Forty of these are needed a year, eight to a robot. Each holds a servo motor against the aluminium plate of a screw drive.
- The motor is 60 mm square, with four M5 screws on a 70 mm circle, at 45° to its sides. They are put in from the motor's side.
- It sits in a pocket whose floor is 6.5 mm thick. The floor has a 53 mm hole for the pilot and 8.5 mm holes for the screws, so that the motor can shift 1.5 mm each way to tension its belt.
- The screws reach 4.5 mm beyond the floor's far face.
- On that far side the belt runs 7.5 mm from the face. The motor's pulley, 33 mm across at its hub, passes through.
- The belt pulls sideways with up to 180 N. The screws must hold after repeated tensioning.

The floor's holes are oversize so that the motor can move, which leaves no metal to tap there. The thread has to sit behind the floor and travel with the motor.

One plate with all four threads does that, and no nut needs a spanner beside the belt. It is 60 mm square like the motor, with corners rounded by 6 mm, and 5 mm thick. That uses the whole 4.5 mm of screw and stays 2.5 mm clear of the belt. Such short threads want steel, so it is laser-cut S235, tapped M5 and zinc plated.

The centre hole is 42 mm. The plate slips on over the 33 mm pulley hub after the motor is in, and the hub turns inside it with 4.5 mm all round.

The model, in CadQuery:

```python
"""Motor nut plate."""

import math
import cadquery as cq


def polar(r, angle):
    return r * math.cos(math.radians(angle)), r * math.sin(math.radians(angle))


def circle_of(d, count, start=0):
    return [polar(d / 2, start + k * 360 / count) for k in range(count)]


MOTOR_SIDE = 60
MOTOR_BOLTS = circle_of(70, 4, 45)
NUT_PLATE_T = 5

plate = (
    cq.Workplane("XY")
    .rect(MOTOR_SIDE, MOTOR_SIDE)
    .extrude(NUT_PLATE_T)
    .edges("|Z")
    .fillet(6)
)
plate = plate.faces(">Z").workplane(origin=(0, 0, NUT_PLATE_T)).hole(42)
plate = (
    plate.faces(">Z")
    .workplane(origin=(0, 0, NUT_PLATE_T))
    .pushPoints(MOTOR_BOLTS)
    .hole(5)
)

result = plate
```
